- Houses the neutral pole of a 690 V, 250 A changeover switch, beside a three-pole housing that alone is screwed down.
- Datum: pole's middle on the mounting plate; z outward; up and down alike.
- Neighbour's wall: x about −22.1 to −19, with open-topped notches 3.9 wide at y ±24, floor z 31.5. A front plate's bulkhead closes them above z 49.5.
- Bar 22 × 4: underside z 11, |y| 10.5–61.5; 18 wide at |y| 17.7–21.3; 3 mm screw at |y| 31.
- Clamp box 28 × 21 at |y| 51, back z 7.5, tightened to 10 N m; cable to 185 mm².
- Arc chute 24.4 wide, |y| 21.2–37.7, on the bar; gas leaves at the cable end.
- Contact carrier 27.5 × 12, sliding 8 mm in z. It and its cam slide enter from the left: |y| to 10.3, above z 29.3; the slide's head, above z 49.8, has |y| to 22.5. An opening spring, 8 across, stands under the carrier at the pole's middle.
- Cover rests at z 68.5.
- Needed: 20,000 yearly.

With no screws of its own, this housing has to hang on its neighbour. Two T-hooks drop into the notches: a neck 3.5 wide, and behind the wall a head 9 wide and 2.2 thick, both 18 long. The bulkhead above then traps them. Tightening a terminal to 10 N m turns the housing about the far corner of its rim, 64 + 24 = 88 mm from the hook that pulls: 10/0.088 = 114 N, which is only 1.8 MPa in the neck. The weak spot is the wall that carries the neck, 1.9 thick and without a rib above z 29. Pulled at the hook's middle, 11.5 higher, its 27 mm between cam slide notch and terminal barrier bend at up to 114 × 11.5/(27 × 1.9²/6) = 81 MPa, too near the 100 or so that the moist plastic bears. Before the part is made, the left wall's ribs at |y| 19.5 must rise from z 29 to 49.5; at z 29 they alone then carry the pull at about 34 MPa. At the floor, 38 below the pull, the wall from the pole's middle to the terminal barrier and its three ribs, with a section modulus of about 88 mm³, bear 114 × 38/88 = 49 MPa, half of what the plastic can.

Flame-retardant glass-filled polyamide insulates and stands the arc. The chamber opens to the front for moulding and for assembly, and two slides form the cable ends. Ribs key the bar, hold the clamp box against turning and guide the carrier. A duct 17 × 3 under each terminal leads the arc gas out. The left wall is cut down to let carrier and cam slide in.

The part in build123d (millimetres):

```python
"""Fourth-pole base."""

from math import radians, tan
from build123d import *

DRAFT, WALL = 0.5, 2.5
SLOPE = tan(radians(DRAFT))
BODY_W, SINGLE_W, PITCH = 112, 37.5, 36
BODY_H, PANEL_H, DEPTH, STEP = 128, 88.5, 75.5, 4.5
RIM = DEPTH - STEP - WALL
BODY_X, SINGLE_X = BODY_W / 2, BODY_W + SINGLE_W / 2
TRIPLE = (-PITCH, 0, PITCH)
POLES = [BODY_X + x for x in TRIPLE] + [SINGLE_X]
COLLAR_W, COLLAR_H, COLLAR_WALL = 30.5, 10.5, 1.8
COLLAR_FRONT, COLLAR_BACK, COLLAR_BULGE = 63, 12, 5
ENTRY_W, ENTRY_FRONT = 23, 39.5
RIDGE_W, RIDGE_D, RIDGE_H, RIDGE_Z = 21, 6, 2.5, 53
LUG_W, LUG_T, LUG_RIB, LUG_TOP, LUG_HOLE_Y = 18, 3, 3, 89.5, 83
LUG_SLOT = 8.5, 6.6  # M6 socket cap screw, ISO 4762, on a washer of 11, ISO 7092
TERMINAL_Y = 51
CHAMBER_W, CHAMBER_H, RIB = 33.7, 124.3, 2.2
DECK, DECK_H, GUIDE_Z, GUIDE_H = 49.5, 70, 29, 21.3  # notches for the front plate's bulkheads and the cam slide
TUBE_Y, HOOK_Y, HOOK_Z, HOOK_NECK = 30.5, 24, 31.5, 3.5
DUCT_W, DUCT_H, DUCT_Z = 17, 3, 3.8
BAR_W = 22
BAR_NECK = 18
BAR_Z = 11
BAR_SCREW_Y = 31
TIP_Y = 16
BOX_W, BOX_H, BOX_L, BOX_BACK, BOX_FRONT = 28, 42, 21, 3.5, 10.5  # opens to 21, for a 185 mm2 cable, IEC 60228
BOX_Z = BAR_Z - BOX_BACK
CLAMP_Z = BOX_Z + BOX_H - BOX_FRONT
CHUTE_W = 24.4
CHUTE_L = 16.5
CHUTE_Y = 21.2
KEY_RIB, BARRIER_Y = 3.3, CHUTE_Y + CHUTE_L + 0.15 + RIB / 2
CARRIER_H = 12
CARRIER_ROOF = 41.5
CUT = Mode.SUBTRACT


def four(x, y, about=(0,)):
    """A place and its mirror images, about each of the given x."""
    return sorted({(x0 + i * x, j * y) for x0 in about for i in (1, -1) for j in (1, -1)})


def drawn(sketch, z0, z1, mode=Mode.ADD, on=Plane.XY):
    """Extrudes a sketch from z0 to z1, narrowing by the draft."""
    solids = [Solid.extrude(face, (0, 0, z1 - z0)) for face in sketch.faces()]
    solids = [s.draft(s.faces() - s.faces().filter_by(Plane.XY), Plane.XY, DRAFT if z1 > z0 else -DRAFT) for s in solids]
    add([on.offset(z0) * s for s in solids], mode=mode)


def blocks(places, w, h, z0, z1, mode=Mode.ADD, r=0, on=Plane.XY):
    """Drafted ribs, pads or pockets, w x h at z0."""
    with BuildSketch(mode=Mode.PRIVATE) as plan, Locations(*places):
        RectangleRounded(w, h, r) if r else Rectangle(w, h)
    drawn(plan.sketch, z0, z1, mode, on)


def rounds(places, d, z0, z1, mode=Mode.ADD):
    """Drafted bosses or cored holes, d across at z0."""
    with BuildSketch(mode=Mode.PRIVATE) as plan, Locations(*places):
        Circle(d / 2)
    drawn(plan.sketch, z0, z1, mode)


def outline(corners, mode=Mode.ADD):
    """A polygon from (x, y, corner radius)."""
    points, edges, ends = [Vector(x, y) for x, y, _ in corners], [], []
    for k, (point, (*_, r)) in enumerate(zip(points, corners)):
        into, out = (point - points[k - 1]).normalized(), (points[(k + 1) % len(points)] - point).normalized()
        back = r * tan(radians(into.get_angle(out)) / 2)
        ends.append((point - into * back, into, point + out * back))
    for k, (start, into, end) in enumerate(ends):
        edges.append(Edge.make_line(ends[k - 1][2], start))
        if start != end:
            edges.append(Edge.make_tangent_arc(start, into, end))
    add(Face(Wire(edges)), mode=mode)


def symmetric(half):
    return half + [(-x, y, r) for x, y, r in reversed(half) if x]


def collar_plan(inset, width, front):
    """The room inside a cable collar, or its outside: a rectangle with a bowed back."""
    radius = ((COLLAR_W / 2) ** 2 + COLLAR_BULGE**2) / (2 * COLLAR_BULGE)
    centre = COLLAR_BACK - COLLAR_BULGE + radius
    with BuildSketch(mode=Mode.PRIVATE) as plan:
        with Locations((0, centre)):
            Circle(radius - inset)
            Rectangle(width, 2 * front, align=(Align.CENTER, Align.MIN))
        Rectangle(width, front, align=(Align.CENTER, Align.MIN), mode=Mode.INTERSECT)
    return plan.sketch


def cable_end(poles, lugs):
    """What stands on a base's lower end: collars, and on the three-pole base ridges and lugs."""
    face = BODY_H / 2
    with BuildPart() as end:
        for x in poles:
            drawn(Pos(x, 0) * collar_plan(0, COLLAR_W, COLLAR_FRONT), face, face + COLLAR_H, on=Plane.XZ)
        for x in lugs:
            with BuildPart():
                with BuildSketch(Plane.YZ.offset(x)):
                    Polygon((-face, 0), (-LUG_TOP, 0), (-LUG_TOP, 5), (-face - COLLAR_H, COLLAR_BACK - 1.2), (-face, COLLAR_BACK), align=None)
                extrude(amount=LUG_W, both=True)
                blocks([(x, 0)], LUG_W + 0.2, 40, face, LUG_TOP, Mode.INTERSECT, on=Plane.XZ)
                blocks([(x, LUG_T + 10)], LUG_W - 2 * LUG_RIB, 20, LUG_TOP, face, CUT, on=Plane.XZ)
                with BuildSketch(), Locations((x, -LUG_HOLE_Y)):
                    SlotOverall(*LUG_SLOT, rotation=90)
                extrude(amount=LUG_T + 1, mode=CUT)
        for x in poles:
            drawn(Pos(x, 0) * collar_plan(COLLAR_WALL, COLLAR_W - 2 * COLLAR_WALL, RIM), face + COLLAR_H, face, CUT, Plane.XZ)
        if lugs:
            blocks([(x, RIDGE_Z) for x in poles], RIDGE_W, RIDGE_D, face, face + RIDGE_H, on=Plane.XZ)
            fillet(end.edges().filter_by(Axis.X).filter_by_position(Axis.Y, -face - RIDGE_H - 0.1, -face - RIDGE_H + 0.1), 1)
    return end.part


def entries(poles):
    """The cable entries through a base's lower wall."""
    with BuildPart() as entry:
        for x in poles:
            add(Solid.extrude(Plane.XZ.offset(BODY_H / 2) * Pos(x, 0) * collar_plan(COLLAR_WALL + 0.4, ENTRY_W, ENTRY_FRONT).face(), (0, 2.9, 0)))
    return entry.part


def ducts(poles):
    """Each arc chamber's own way out, under its terminal and away from the operator."""
    with BuildPart() as duct:
        blocks([(x, DUCT_Z) for x in poles], DUCT_W, DUCT_H, BODY_H / 2, BARRIER_Y - 1.5, on=Plane.XZ)
    return duct.part


def base_shell(poles, width, lugs=()):
    """A base with its chambers, ribs and cable ends."""
    recess, screws = (BODY_H - PANEL_H) / 2 + 1, four(0, BAR_SCREW_Y, poles)
    with BuildPart() as base:
        with BuildSketch(Plane.XZ):
            outline(symmetric([(width / 2 - RIM * SLOPE, 0, 0), (width / 2, RIM, 0)]))
        extrude(amount=BODY_H / 2, both=True)
        blocks(four(0, 0, poles), CHAMBER_W, CHAMBER_H, RIM, WALL, CUT, r=1.2)
        blocks(four(0, TERMINAL_Y), width - 2, BOX_L + 2.5, WALL - 1, BOX_Z)
        # Ribs that guide the carrier, hold bar, chute and box, and wall the terminal off: from x, at y, thick, up to z
        for x, y, t, z in [(BAR_W / 2 + WALL + 0.4, 0, RIB + 0.8, CARRIER_ROOF), (BAR_W / 2 + 0.5, CARRIER_H / 2 + 0.15 + RIB / 2, RIB, GUIDE_Z),
                           (BAR_NECK / 2 + 0.15, CHUTE_Y - 0.05 - KEY_RIB / 2, KEY_RIB, GUIDE_Z), (CHUTE_W / 2 + 0.1, TUBE_Y, RIB, GUIDE_Z),
                           (BAR_W / 2 + 0.15, BARRIER_Y, RIB, RIM), *[(BOX_W / 2 + 0.1, TERMINAL_Y + y, WALL, CLAMP_Z) for y in (-7, 7)]]:
            blocks(four((x + 17.5) / 2, y, poles), 17.5 - x, t, WALL, z)
        blocks(four(0, PANEL_H / 2 + 15), width + 10, 30, 0, STEP, CUT)
        blocks(four(0, (BODY_H - recess) / 2, poles), DUCT_W + 6, recess, STEP, 0)  # floors of the ducts, which also brace the lugs
        blocks(four(0, TIP_Y - 1, poles), 14, RIB, WALL, BAR_Z)  # seats of the bars
        blocks(four(0, BARRIER_Y, poles), CHAMBER_W + 1, RIB, WALL, BAR_Z)  # seats that also part the terminals from the arc gas
        rounds(screws, 7.5, WALL, BAR_Z)  # blind bosses for the bars' screws
        rounds(screws, 2.5, BAR_Z, WALL, CUT)
        rounds(four(0, 0, poles), 4.5, WALL, WALL + 3)  # seats of the opening springs
        end = cable_end(poles, lugs)
        add([end, end.mirror(Plane.XZ)])
        for opening in (entries(poles), ducts(poles)):
            add([opening, opening.mirror(Plane.XZ)], mode=CUT)
    return base.part


def single_notches():
    """Room in the fourth pole's inner wall for bulkhead and cam slide."""
    with BuildPart() as room:
        blocks([(-SINGLE_W, 0)], 2 * SINGLE_W, DECK_H - 0.4, RIM, DECK)
        blocks([(-SINGLE_W, 0)], 2 * SINGLE_W, GUIDE_H, DECK, GUIDE_Z)
    return room.part


head = POLES[2] + CHAMBER_W / 2 - 0.25 - SINGLE_X
with BuildPart() as base:
    add(base_shell((0,), SINGLE_W))
    add(single_notches(), mode=CUT)
    blocks([(head + 2, y) for y in (HOOK_Y, -HOOK_Y)], 5.6, HOOK_NECK, DECK, HOOK_Z)  # T-hooks
    blocks([(head - RIB / 2, y) for y in (HOOK_Y, -HOOK_Y)], RIB, 9, DECK, HOOK_Z)

result = base.part
```
